- Keeps apart the outer rings of two bearing pairs that carry a hypoid pinion in a robot's wrist.
- Housing: aluminium, with a 28 mm H7 bore.
- Bearings: angular contact, 15 × 28 × 7 mm, matched in fours. Each pair stands in tandem, and the pairs are back to back.
- Datum: the rear pair's front face. The front pair begins at 21 mm.
- Inside it, a 19 mm sleeve of the same length turns with the pinion and separates the inner rings. The bearings' own preload must pass on unchanged, so the two lengths may differ by 0.002 mm at most.
- Thrust: about 3.1 kN at peak, in an oil bath.
- Two to a robot, 4,000 a year.

The hard demand is not the 21 mm itself but its match with the inner sleeve. Any difference would add to the bearings' preload or take it away. Holding each piece to a micrometre on its own would be costly, so both are turned slightly long and surface-ground together, one end and then the other. They are then oiled and kept as a pair.

C45 is stiff enough without hardening. The ring is 27.9 mm outside and 23 inside, an area of 196 mm². Back-to-back bearings send their thrust through it, and 3.1 kN gives 16 MPa and shortens it by 1.6 µm.

The outside slides into the 28 mm bore with 0.1 mm of play, since the bearings do the centring. The 23 mm bore stays 2 mm clear of the turning sleeve. The ends have small chamfers of 0.3 mm, to keep most of the face for the rings.

The part in CadQuery (millimetres):

```python
"""Bearing spacer."""

import cadquery as cq

PINION_BEARINGS_X = (-101, -52)
PINION_BEARING_W, TANDEM = 7, 2  # at each end of a wrist pinion two bearings share the thrust, and the two pairs stand back to back
PINION_SPACER = PINION_BEARINGS_X[1] - PINION_BEARINGS_X[0] - 2 * TANDEM * PINION_BEARING_W

spacer = (
    cq.Workplane("XY")
    .circle(27.9 / 2)
    .circle(23 / 2)
    .extrude(PINION_SPACER)
    .faces("<Z or >Z")
    .edges()
    .chamfer(0.3)
)

result = spacer
```
